- Backbone of a plasma gantry's cross carriage: runs on a V rail behind it and carries the torch lift in front.
- Datum: the plate's centreline and the V rail's centre height, in mm.
- V wheels, M6 screws: (±63, 62.7) above; (−62.4, −62.7) and (63.6, −62.7) below.
- Lift rails: 15 wide, 300 long, centred at x ±50, from −48 to 252; M4 screws every 60 from −18. They must be parallel and in one plane.
- Three screw supports, 58 wide, must line up on the centreline; M5 screws from behind at x ±17, heights −82.2, 143.1 and 193.2.
- Side sheets and a rear shelf are welded on, and will distort it.
- Cables and an earth lead must pass through. So must the lift motor's plug, 16 wide, on the centreline at heights 242 to 252. The coupling's clamp screws, at heights 169 and 186, are reached from behind.
- Also screwed on: chain bracket, M6 at (−36, 186) and (−36, 238); limit switch bracket, M5 at (±18, −60); earth stud, M6 at (36, 166), on bare metal; cable clips, M4 at (10.5, 83) and (62.5, 140).
- Load: 5 kg torch, 900 N peak along the lift screw.
- 40 a year.

The lift needs accurate seats, but the sheets welded to this plate pull it out of true. So it is laser-cut from 7.94 mm steel, welded, and only then milled in one set-up.

Three grooves run the full height, 1.59 mm deep. The outer two are 16 mm wide, and each 15 mm rail is pushed against the groove's outer edge, which makes the pair parallel. The middle one is 58.05 mm wide and lines up all three screw supports with 0.05 mm of play.

Under the grooves 6.35 mm is left, and the M4 rail screws use 4.3 mm of it, about 1.1 diameters. The wheel screws lie outside the grooves and keep the full 7.94 mm.

The plate is 154 mm wide and 345 mm high. Windows on the centreline pass the cables and reach the coupling's screws, and a notch in one edge takes the earth lead. Its cut edges have a 0.3 mm break, but the milling goes 1.59 mm deep and takes it off the front edges of the windows, the top and the foot wherever a groove crosses them. That alone would leave these edges sharp, also where cables pass, so they are broken 0.3 mm again after milling.

The part in FreeCAD (millimetres):

```python
"""Carriage plate.

x is measured from the centreline and z points up, with the V rail's centre at z = 334: the brief's heights are z - 334.
The rear face lies on y = 0, and the grooved front faces -y.
"""

import math

import FreeCAD as App
import Part
from FreeCAD import Vector

HEAVY = 6.35
CLEAR = {4: 4.5, 5: 5.5, 6: 6.6, 8: 9}  # clearance holes
EDGE = 0.3  # break of the cut edges and of the grooves' edges
ENDS = (-1, 1)  # left, right
V_Z = 334
V_OVER = 100
TRACK_PLAY = 0.02
PLUG_W = 16
CAR_HALF = 77
CAR_Z = (247, 589)
CAR_T = 7.94
RAIL_SEAT, REGISTER_PLAY = 16, 0.05  # the outer grooves seat the Z rails against their outer edges, the middle one lines up sole, bearing housing and motor shelf
WHEEL_ROOT = 12.7
WHEEL_X = 63
WHEEL_THROW = 0.6
WHEEL_Z = [V_Z + k * (V_OVER / 2 + WHEEL_ROOT + 2 * TRACK_PLAY) for k in (1, -1)]
LIMIT_Z = 274
LIMIT_SCREWS = [(s * 18, LIMIT_Z) for s in ENDS]
P_CLIP_AT = 417
P_CLIP_SCREW = 10.5
ARM_BOLTS = [(-36, 520), (-36, 572)]
Z_TRAVEL = 162
GUIDE15_X = 50
GUIDE15_Z = 436
GUIDE15_W = 15
GUIDE15_HOLES = [k * 60 for k in range(-2, 3)]
BUFFER_H = 15
SOLE_T = 9.53
LIFT_SCREW_X = 17
SOLE_TOP = CAR_Z[0] + SOLE_T
YOKE_T, YOKE_Z = 19.05, SOLE_TOP + BUFFER_H + Z_TRAVEL
RISER_Z = YOKE_Z + YOKE_T
HOUSE_HALF = 29
HOUSE_T = 19.05
HOUSE_Z = RISER_Z + BUFFER_H
Z_MOTOR_Z, SHELF_T = 532, 9.53
CAR_EARTH = (36, 500)
EARTH_NOTCH = (68, 432, 462)
LOOP_X = 73
LOOP_CLIP_Z = 474  # a second P-clip holds the earth lead clear of the notch's edge, and keeps the flexing off its terminal's crimp


def outline(points, radius=0):
    """A right-angled polygon with rounded corners; a third number in a point is that corner's own radius."""
    corners = [Vector(p[0], 0, p[1]) for p in points]
    bends = []
    for i, p in enumerate(points):
        r = p[2] if len(p) > 2 else radius
        corner = corners[i]
        back = (corners[i - 1] - corner).normalize()
        ahead = (corners[(i + 1) % len(corners)] - corner).normalize()
        middle = corner + (back + ahead) * (r * (1 - math.sqrt(0.5)))
        bends.append((r, corner + back * r, middle, corner + ahead * r))
    edges = []
    for i, (r, start, middle, end) in enumerate(bends):
        edges.append(Part.LineSegment(bends[i - 1][3], start).toShape())
        if r:
            edges.append(Part.Arc(start, middle, end).toShape())
    return Part.Face(Part.Wire(edges))


def box(x0, x1, z0, z1, radius=0):
    return outline([(x0, z0), (x1, z0), (x1, z1), (x0, z1)], radius)


def deburred(blank):
    """A piece of sheet, with the edges of its outline and windows broken on both sides."""
    return blank.makeChamfer(EDGE, [e for e in blank.Edges if e.BoundBox.YLength < 0.01])


GUIDE15_SCREWS = [(s * GUIDE15_X, GUIDE15_Z + z) for s in ENDS for z in GUIDE15_HOLES]
LIFT_SCREWS = [(s * LIFT_SCREW_X, z) for z in (CAR_Z[0] + SOLE_T / 2, HOUSE_Z + HOUSE_T / 2, Z_MOTOR_Z - SHELF_T / 2) for s in ENDS]  # of sole, bearing housing and motor shelf
CLIP_SCREWS = [(P_CLIP_SCREW, P_CLIP_AT), (LOOP_X - P_CLIP_SCREW, LOOP_CLIP_Z)]
WHEELS = [(s * WHEEL_X, z) for z in WHEEL_Z for s in ENDS]
WHEEL_SCREWS = [(x + WHEEL_THROW * (z < V_Z), z) for x, z in WHEELS]
CAR_FOOT = CAR_Z[0] - 3
GROOVES = [(0, 2 * HOUSE_HALF + REGISTER_PLAY)] + [(s * (GUIDE15_X - (RAIL_SEAT - GUIDE15_W) / 2), RAIL_SEAT) for s in ENDS]  # middle and width


def carriage_blank(t):
    """The plate at thickness t with its windows, before drilling."""
    blank = outline([(-CAR_HALF, CAR_FOOT, 2), (CAR_HALF, CAR_FOOT, 2), (CAR_HALF, CAR_Z[1]), (-CAR_HALF, CAR_Z[1])]).extrude(Vector(0, -t, 0))
    windows = [
        box(-32, 32, 284, 405, 8),
        box(-8, 8, 262, 300, 6),  # the switch cable leaves here
        box(-32, 32, 430, 462, 8),  # and enters here
        box(-11, 11, 497, 523, 6),  # reaches the coupling's screws
        box(-PLUG_W / 2 - 2, PLUG_W / 2 + 2, CAR_Z[1] - 20, CAR_Z[1] + 10, 3),  # the Z motor's plug
        box(EARTH_NOTCH[0], CAR_HALF + 10, *EARTH_NOTCH[1:], 4),
    ]
    for window in windows:
        blank = blank.cut(window.translated(Vector(0, 1, 0)).extrude(Vector(0, -t - 2, 0)))
    return blank.removeSplitter().Solids[0]


# the grooves, with the second break of the cut edges that they cross
under = deburred(carriage_blank(HEAVY))  # what stays under the grooves, its edges broken
milling = []
for x, width in GROOVES:
    half = [(width / 2, EDGE - HEAVY), (width / 2, EDGE - CAR_T), (width / 2 + EDGE, -CAR_T)]
    points = [Vector(x + u, y, CAR_FOOT) for u, y in half] + [Vector(x - u, y, CAR_FOOT) for u, y in half[::-1]]
    groove = Part.Face(Part.makePolygon(points + points[:1])).extrude(Vector(0, 0, CAR_Z[1] - CAR_FOOT))
    milling.append(groove.cut(under))

plate = deburred(carriage_blank(CAR_T))
for groove in milling:
    plate = plate.cut(groove)
plate = plate.removeSplitter()

holes = []
for points, d in ((GUIDE15_SCREWS + CLIP_SCREWS, 4), (LIMIT_SCREWS, 5), (WHEEL_SCREWS + ARM_BOLTS + [CAR_EARTH], 6), (LIFT_SCREWS, CLEAR[5])):
    for x, z in points:
        holes.append(Part.makeCylinder(d / 2, CAR_T + 2, Vector(x, 1, z), Vector(0, -1, 0)))
plate = plate.cut(holes).removeSplitter()

result = plate
Part.show(result)
```
